- Rigid housing round a pulsing rubber valve in a pool cleaner; it turns with the hose.
- Datum: its nose end, 0, positive toward the hose.
- Socket that it turns in, wet: 44.7 mm at 0, 45.5 mm at 39, then a funnel to 49.4 mm at 42, which rises 1.4 mm per mm of radius. End play 1 mm.
- Valve: goes in from the nose. Its flange, 43.8 mm across, hooks 1.2 mm back over the nose's rim; soft sealing rings, 38.4 mm, lie from 2 to 10; shut, it is 42 mm wide at 90.
- Locating ring: 46.2 mm, stands on a ledge at 147.
- Hose tube: outside thread 49 mm, 3 mm pitch, 1 mm deep, begins at 150; O-ring 45 x 2 at 164; its flange closes on the end at 168 and pushes there with up to 41 N.
- Must pass a 55.2 mm bore.
- No unscrewing moulds. 30,000 a year.

An inside thread without an unscrewing core has to be stripped off, so the material must give: PP. Two turns, 1 mm deep, jump off the core and draw the joint tight. PP also runs wet in the socket without grease.

The nose is 0.35 mm under the socket all round. Its shoulder is a cone with the funnel's slope, set 1 mm clear for the end play, so that a push from the hose lands on a full ring.

The nose bore is 37 mm, which squeezes the valve's sealing rings by 0.7 mm. The rim is bevelled, and the valve's flange hooks over it so that suction can't draw it in. Farther up the bore opens to 43.6 mm at 90, clear of the shut valve.

At 147 the bore steps out into the ledge for the locating ring. The collar round the thread is 53.2 mm, so it passes the 55.2 mm bore. The wall round the valve is about 2.7 mm.

The model, in FreeCAD:

```python
"""Cassette sleeve. Stations count toward the hose from a point 11 mm above the nose end; the model itself has that end at 0."""

import math
import FreeCAD as App
import Part
from FreeCAD import Vector

CORE_DRAFT = math.tan(math.radians(0.55))
NOSE = -11
SOCKET_TOP = 31
LEDGE = 136
CASSETTE_TOP = LEDGE + 21
END_PLAY = 1  # of the sleeve along its axis, before its shoulder meets the socket's funnel
THREAD_PLAY, FLANK_PLAY = 0.3, 0.3
FLANK = math.tan(math.radians(30))
SOCKET_R = 22.75
FUNNEL_R = 24.7
FUNNEL_RISE = 1.4
MOUTH_R = 21.9
MOUTH_HOOK = 1.2
LOCATOR_T = 2.2
CASSETTE_THREAD = 49
CASSETTE_PITCH = 3
CASSETTE_DEPTH = 1
CASSETTE_TURNS = 2.5
NOSE_PLAY, NOSE_BORE_R, SLEEVE_R, COLLAR_R = 0.35, 18.5, 24.1, 26.6
BELL = LEDGE + LOCATOR_T + 0.3
BELL_RIDGE = BELL + 1.4


def profile(points):
    """A face through (radius, z) points, to be revolved about Z."""
    return Part.Face(Part.makePolygon([Vector(r, 0, z) for r, z in points + points[:1]]))


def helical(section, pitch, z, turns):
    """A section of (radius, height) points carried round a right-hand helix that begins at height z on the -y side."""
    radius = section[0][0]
    helix = Part.Wire(Part.makeHelix(pitch, pitch * turns, radius))
    thread = helix.makePipeShell([profile(section).OuterWire], True, True)
    thread.Placement = App.Placement(Vector(0, 0, z), App.Rotation(Vector(0, 0, 1), -90))
    return thread


def female_section(d, pitch, depth):
    """The section of an inside thread. Drawn tight, its lower flank bears on the male ridge."""
    crest_r, half = d / 2 - depth, pitch / 4 - (depth / 2 - THREAD_PLAY) * FLANK - 0.02
    root_r, root_half = d / 2 + 0.3, half + (depth + 0.3) * FLANK
    return [(crest_r, -half), (root_r, -root_half), (root_r, root_half - FLANK_PLAY), (crest_r, half - FLANK_PLAY)]


def socket_r(s):
    """The radius of the socket's bore at a station. It narrows toward the floor as the cassette's nose does."""
    return SOCKET_R + (s - SOCKET_TOP) * CORE_DRAFT


def funnel_station(r):
    """Where the funnel at the socket's top has radius r."""
    return SOCKET_TOP - (FUNNEL_R - r) * FUNNEL_RISE


def cassette_bore():
    """The sleeve's inside as (radius, station), from the nose up."""
    thread_r = CASSETTE_THREAD / 2
    return [(NOSE_BORE_R, NOSE), (NOSE_BORE_R + 0.15, NOSE + 14), (19.7, NOSE + 18), (19.95, SOCKET_TOP - 2), (21.4, SOCKET_TOP + 3), (22.35, LEDGE),
            (thread_r - 0.2, LEDGE), (thread_r + 0.1, CASSETTE_TOP - 1.2), (thread_r + 0.6, CASSETTE_TOP)]


# The shoulder is a cone like the funnel, on which it runs, wet, when the hose pushes.
shoulder = [(r, funnel_station(r) + END_PLAY) for r in (SLEEVE_R, SOCKET_R - NOSE_PLAY)]
nose = [(socket_r(NOSE) - NOSE_PLAY, NOSE + MOUTH_HOOK), (MOUTH_R - 0.4, NOSE + MOUTH_HOOK), (NOSE_BORE_R + 0.6, NOSE)]
outside = [(COLLAR_R, CASSETTE_TOP), (COLLAR_R - 0.25, LEDGE - 1), (SLEEVE_R + 0.9, LEDGE - 4), *shoulder, *nose]
sleeve = profile([(r, s - NOSE) for r, s in cassette_bore() + outside]).revolve(Vector(0, 0, 0), Vector(0, 0, 1), 360)
# The thread is shallow enough to be stripped off its core.
thread = helical(female_section(CASSETTE_THREAD, CASSETTE_PITCH, CASSETTE_DEPTH), CASSETTE_PITCH, BELL_RIDGE + CASSETTE_PITCH / 2 - NOSE, CASSETTE_TURNS - 0.5)
sleeve = sleeve.fuse(thread).removeSplitter()

result = sleeve
Part.show(result)
```
